The housing of a gripper's vacuum module: it hangs from the robot, encloses the vacuum chamber and holds valves and ejectors. 500 a year. Datum: centre of the tray's upper face, z up.

- Tray: six M4 inserts at x = −54, −33, 27, y = ±34, their heads on z = 0. A 3 mm gasket round the chamber needs a 2.3 mm gap.
- Robot: M5 inserts, 7 × 12 mm, at (±12.5, ±24.5), top at z = 41.5; 450 N on one.
- G1/4 chamber port at (0, −29).
- Valve block, x = −85 to −35, top at z = 38.5: ports at (−59.5, 13), (−44.5, −13), (−44.5, 20); screws at (−68, ±31.5), in ears with their top at z = 35.5; 12.8 mm blow-off socket at y = −13, z = 24.
- Three ejectors along x at y = 0, ±20, z = 13: O-rings seal in 8 mm at x = −33.2 and 16.2 mm at x = 31.2. Their retainer lies at x = 41.2, held by four 2.9 mm tapping screws at y = ±10, z = 5 and 21.
- Covers meet it at x = −73 and 39, 80.5 mm wide at the foot, with sides that lean in 2°.

One moulding can hold all these seats in line, and PA6-GF30 is stiff enough to carry the robot's screws. The outer walls are 2.8 mm with 2° of draft; the ribs and cross walls inside have 0.5°.

Two cross walls, 3.3 and 3.8 mm thick at the foot, close off the chamber and carry the ejector seats. An ejector goes in blind from the far end, so three ribs per seat are cut to a 13.2 mm funnel, and a 20° lead-in eases its O-rings into the 8 mm bore.

A 450 N pull on a 7 × 12 mm insert is 1.7 MPa of shear. Each has a 12 mm boss, and ribs 14 mm deep run across under the roof at both pairs. Lands 0.2 mm high let the adapter rest at the inserts.

Below, pads bring the M4 inserts' heads down to the tray, while the rest stands 2.3 mm off for the gasket. Thin outer rims hide the gasket and stay 0.2 mm clear. A spigot on the front wall takes the blow-off seal.

CAD program (CadQuery, mm):

```python
"""Body."""

import math
import cadquery as cq

TRAY_L = 203
BODY_SCREWS = [(x, s * 34) for x in (-54, -33, 27) for s in (-1, 1)]
MODULE_W = 80.5
BODY_H = 41.3
EDGE_R = 4.5
LEAN = math.tan(math.radians(2))
DRAFT = 0.5
TAPER = math.tan(math.radians(DRAFT))
BODY_X0, BODY_X1 = -73, 39
BODY_WALL = 2.8
CEILING = BODY_H - BODY_WALL
BASE_GAP = 2.3
RIM_W = 0.9
RIM_GAP = 0.2
SCREW_BOSS_D, SCREW_PAD_W, MOUNT_BOSS_D, BLOCK_BOSS_D, RETAINER_BOSS_D = 11.6, 8, 12, 7.2, 6.4
ROOF_RIB_T = 1.6
ROOF_RIB_H = 14
BOSS_FLOOR = 2
NOZZLE_WALL, EXHAUST_WALL = (-34.3, -31), (29.2, 33)  # the vacuum chamber lies between them
MOUNTS = [(sx * 12.5, sy * 24.5) for sx in (-1, 1) for sy in (-1, 1)]  # M5 for the robot's adapter
MOUNT_INSERT_D = 7
MOUNT_INSERT_L = 12
BLOW_SPIGOT_L, SPIGOT_TRACK = 3.5, 13
BODY_INSERT = (4, 6, 0.7, 5.5, 9, (7.5, 0.8))
PAD_Z = BODY_INSERT[5][1]
MOUNT_LAND_D, BIG_LAND_D, LAND_H = 9, 19.2, 0.2  # the adapter rests on the inserts and their lands
BIG_INSERT, BIG_INSERT_D = (0, -29), 15.5
BIG_INSERT_L = 14
BIG_PASSAGE_D = 14
BIG_LEDGE = 1.5
G14 = 13.16
G18 = 9.73
VALVE_Y, PORT_X = 13, -44.5
AIR_PORT, GAUGE_PORT, TEST_PORT = (-59.5, VALVE_Y), (PORT_X, -VALVE_Y), (PORT_X, 20)
GAUGE_OPENING_D = 14.5
BLOCK_SCREWS = [(-68, s * 31.5) for s in (-1, 1)]
BLOCK_SCREW_SEAT = BODY_H - 3
EJECTOR_Z, EJECTOR_Y = 13, (-20, 0, 20)
GLAND = 1.2
NOSE_D = 8
EXHAUST_SEAT = 16.2
NOZZLE_X = -27
NOZZLE_FLANGE = 2
NOSE_SEAT_LEAD, NOSE_SEAT_ANGLE = 1.1, 20  # the seat's lead-in, which both O-rings of a nose pass (ISO 3601-2)
FUNNEL_X, FUNNEL_MOUTH, FUNNEL_RIB_T, FUNNEL_RIBS = NOZZLE_X - 0.5, 13.2, 1.8, (-5.6, 0, 5.6)  # a funnel cut in three ribs catches a nose that is 3.5 off its axis
MIXER_X = NOZZLE_X + NOZZLE_FLANGE
MIXER_SHOULDER = 29.5
DIFFUSER_X = MIXER_X + MIXER_SHOULDER
DIFFUSER_COLLAR = 36.7
RETAINER_X = DIFFUSER_X + DIFFUSER_COLLAR
RETAINER_SCREWS, RETAINER_PILOT_D, RETAINER_PILOT_L = [(sy * 10, sz * 8) for sy in (-1, 1) for sz in (-1, 1)], 2.55, 10.7
BLOCK_STEP = 35.5
BLOW_Z = 24
VALVES = [(VALVE_Y, EJECTOR_Z), (-VALVE_Y, BLOW_Z)]  # suction, blow-off
OUTLET_RING_D = 12.8


def arch(inset=0.0, foot=0.0):
    """The housing's cross-section, inset from its skin."""
    half, top = MODULE_W / 2 - inset, BODY_H - inset
    points = [(-half + foot * LEAN, foot), (half - foot * LEAN, foot), (half - top * LEAN, top), (-half + top * LEAN, top)]
    return cq.Sketch().polygon(points + points[:1]).vertices(">Y").fillet(max(EDGE_R - inset, 1)).reset()


def level(z):
    """A horizontal workplane at height z."""
    return cq.Workplane("XY", origin=(0, 0, z))


def across(x, y=0, z=0):
    """A workplane whose normal runs along the product's x."""
    return cq.Workplane("YZ", origin=(x, y, z))


def cones(places, radius, end_radius, length):
    """A cone from each place along the workplane's normal, or against it if the length is negative."""
    way = cq.Vector(0, 0, math.copysign(1, length))
    cone = cq.Solid.makeCone(radius, end_radius, abs(length), cq.Vector(0, 0, 0), way)
    return places.eachpoint(lambda loc: cone.moved(loc), True)


def flared_rib(length, width, height):
    """An upright rib that widens by the draft towards its top."""
    flare = 2 * height * TAPER
    return cq.Workplane("XY").rect(length, width).workplane(offset=height).rect(length + flare, width + flare).loft().val()


def insert_hole(size, depth):
    """A drafted pilot hole up from the face under the inserts' heads, and room for the screw's tip beyond it."""
    d, _, _, pilot, length, (_, head_h) = size
    seat, lean = length - head_h + 1, (length - head_h) / 2 * TAPER
    hole = cq.Solid.makeCone(pilot / 2 + lean, pilot / 2 - lean, seat)
    return hole.fuse(cq.Solid.makeCone(d / 2 + 0.35, d / 2 + 0.35 - depth * TAPER, depth))


def cartridge_seats():
    """The bores that take the cartridges in both cross walls, with their funnels and lead-ins."""
    front, back, nose, mouth, seat = NOZZLE_WALL[0] - 1, EXHAUST_WALL[1], NOSE_D / 2, FUNNEL_MOUTH / 2, EXHAUST_SEAT / 2
    entry = nose + NOSE_SEAT_LEAD * math.tan(math.radians(NOSE_SEAT_ANGLE))
    bore = (
        cq.Workplane("XY")
        .polyline([(front, 0), (front, nose), (NOZZLE_WALL[1] - NOSE_SEAT_LEAD, nose), (NOZZLE_WALL[1], entry), (FUNNEL_X, mouth), (back - 5, mouth),
                   (back - 5, seat), (back - 0.8, seat), (back, seat + 0.5), (back, 0)])
        .close()
        .revolve(360, (0, 0), (1, 0))
        .val()
    )
    return level(EJECTOR_Z).pushPoints([(0, y) for y in EJECTOR_Y]).eachpoint(lambda loc: bore.moved(loc), True)


def screw_seats(width):
    """Centres of the slots that lie round about each of the body's screws, and run out into the side wall."""
    return [(x, y + math.copysign(width / 2, y)) for x, y in BODY_SCREWS]


length, lean, land = BODY_X1 - BODY_X0, BODY_H * TAPER, BODY_H + LAND_H

# Cross walls, screw bosses, funnel ribs and roof ribs, trimmed to lie inside the skin
walls = (
    cq.Workplane("XZ")
    .polyline([(NOZZLE_WALL[0], 0), (NOZZLE_WALL[1], 0), (NOZZLE_WALL[1] + lean, BODY_H), (NOZZLE_WALL[0] - lean, BODY_H)])
    .close()
    .polyline([(EXHAUST_WALL[0], 0), (EXHAUST_WALL[1], 0), (EXHAUST_WALL[1], BODY_H), (EXHAUST_WALL[0] - lean, BODY_H)])
    .close()
    .extrude(MODULE_W / 2, both=True)
)
screw_boss = (
    cq.Workplane("XY")
    .slot2D(2 * SCREW_BOSS_D, SCREW_BOSS_D, 90)
    .workplane(offset=BODY_H)
    .slot2D(2 * SCREW_BOSS_D + 2 * lean, SCREW_BOSS_D + 2 * lean, 90)
    .loft()
    .val()
)
screw_bosses = level(0).pushPoints(screw_seats(SCREW_BOSS_D)).eachpoint(lambda loc: screw_boss.moved(loc), True)
funnel_rib_l = FUNNEL_X - NOZZLE_WALL[1] + 1
funnel_rib = flared_rib(funnel_rib_l, FUNNEL_RIB_T, BODY_H)
funnel_ribs = (
    level(0)
    .pushPoints([(FUNNEL_X - funnel_rib_l / 2, y + rib) for y in EJECTOR_Y for rib in FUNNEL_RIBS])
    .eachpoint(lambda loc: funnel_rib.moved(loc), True)
)
roof_rib = flared_rib(ROOF_RIB_T, MODULE_W, ROOF_RIB_H + 1)
roof_ribs = (
    level(CEILING - ROOF_RIB_H)
    .pushPoints([(x, 0) for x in sorted({x for x, _ in MOUNTS})])
    .eachpoint(lambda loc: roof_rib.moved(loc), True)
)
inside = across(BODY_X0).placeSketch(arch(1, BASE_GAP)).extrude(EXHAUST_WALL[1] - BODY_X0)
body = walls.union(screw_bosses).union(funnel_ribs).union(roof_ribs).intersect(inside)

skin = (
    across(BODY_X0).placeSketch(arch(0, RIM_GAP)).extrude(length)
    .cut(across(BODY_X0).placeSketch(arch(BODY_WALL, -1)).extrude(length))
)
body = body.union(skin)
body = body.cut(cq.Workplane("XY").box(TRAY_L, MODULE_W - 2 * RIM_W, BASE_GAP, centered=(True, True, False)))
body = body.cut(
    across(EXHAUST_WALL[1])
    .placeSketch(arch(BODY_WALL - 0.05), arch(BODY_WALL - 0.2).moved(cq.Location(cq.Vector(0, 0, BODY_X1 - EXHAUST_WALL[1]))))
    .loft()
)

# Pads bring the inserts' heads down to the tray
pads = (
    level(PAD_Z)
    .pushPoints(screw_seats(SCREW_PAD_W))
    .slot2D(2 * SCREW_PAD_W, SCREW_PAD_W, 90)
    .extrude(BASE_GAP - PAD_Z)
    .intersect(cq.Workplane("XY").box(TRAY_L, MODULE_W - RIM_W, BODY_H))
)
body = body.union(pads)

# Lands on the roof; the large one runs into the rounded edge
body = body.union(level(land).pushPoints(MOUNTS).circle(MOUNT_LAND_D / 2).extrude(-1))
body = body.union(cones(level(land).pushPoints([BIG_INSERT]), BIG_LAND_D / 2, BIG_LAND_D / 2 - 0.25, -(BIG_INSERT_L + BIG_LEDGE)))

# Bosses under the roof
body = body.union(
    cones(level(land - MOUNT_INSERT_L - BOSS_FLOOR).pushPoints(MOUNTS), MOUNT_BOSS_D / 2, MOUNT_BOSS_D / 2 + 0.2, MOUNT_INSERT_L + 0.5)
)
body = body.union(
    cones(level(BLOCK_STEP).pushPoints(BLOCK_SCREWS), BLOCK_BOSS_D / 2, BLOCK_BOSS_D / 2 + 0.1, CEILING + 1 - BLOCK_STEP)
)

# Holes from above
body = (
    body.copyWorkplane(level(land))
    .pushPoints(MOUNTS)
    .hole(MOUNT_INSERT_D, MOUNT_INSERT_L)
    .copyWorkplane(level(land))
    .pushPoints([BIG_INSERT])
    .cboreHole(BIG_PASSAGE_D, BIG_INSERT_D, BIG_INSERT_L, BIG_INSERT_L + BIG_LEDGE)
    .copyWorkplane(level(BODY_H))
    .pushPoints(BLOCK_SCREWS)
    .cboreHole(2.9, 4.9, BODY_H - BLOCK_SCREW_SEAT, BODY_H - BLOCK_STEP)
)
for port, opening in ((AIR_PORT, G14 + 0.5), (GAUGE_PORT, GAUGE_OPENING_D), (TEST_PORT, G18 + 0.5)):
    body = body.copyWorkplane(level(BODY_H)).pushPoints([port]).hole(opening, BODY_WALL)

# Insert seats from below, cored up to the roof
insert_seat = insert_hole(BODY_INSERT, CEILING - PAD_Z - 2)
body = body.cut(level(PAD_Z).pushPoints(BODY_SCREWS).eachpoint(lambda loc: insert_seat.moved(loc), True))

# Cartridge seats, retainer bosses and the blow-off spigot
retainer_places = [(y, EJECTOR_Z + z) for y, z in RETAINER_SCREWS]
body = body.union(
    cones(across(EXHAUST_WALL[1]).pushPoints(retainer_places), RETAINER_BOSS_D / 2 + 0.15, RETAINER_BOSS_D / 2, RETAINER_X - EXHAUST_WALL[1])
)
body = body.cut(
    cones(across(RETAINER_X).pushPoints(retainer_places), RETAINER_PILOT_D / 2, RETAINER_PILOT_D / 2 - 0.1, -RETAINER_PILOT_L)
)
body = body.cut(cartridge_seats())
spigot_r = OUTLET_RING_D / 2 - GLAND
body = body.union(across(NOZZLE_WALL[0], *VALVES[1]).circle(spigot_r).extrude(-BLOW_SPIGOT_L))
body = body.union(cones(across(NOZZLE_WALL[0] - BLOW_SPIGOT_L, *VALVES[1]), spigot_r, spigot_r - 0.5, -1.2))
body = body.cut(cones(across(NOZZLE_WALL[0] + 5, *VALVES[1]), 3.3, 3.5, -10))
track = (
    cq.Workplane("XZ", origin=(0, -VALVE_Y, 0))
    .polyline([(BODY_X0, CEILING - 1), (NOZZLE_WALL[0] - lean, CEILING - 1), (NOZZLE_WALL[0] - lean, CEILING + 0.05), (BODY_X0, CEILING + 0.45)])
    .close()
    .extrude(SPIGOT_TRACK / 2, both=True)
)
body = body.cut(track)  # draft for the slide that forms the spigot

result = body
```
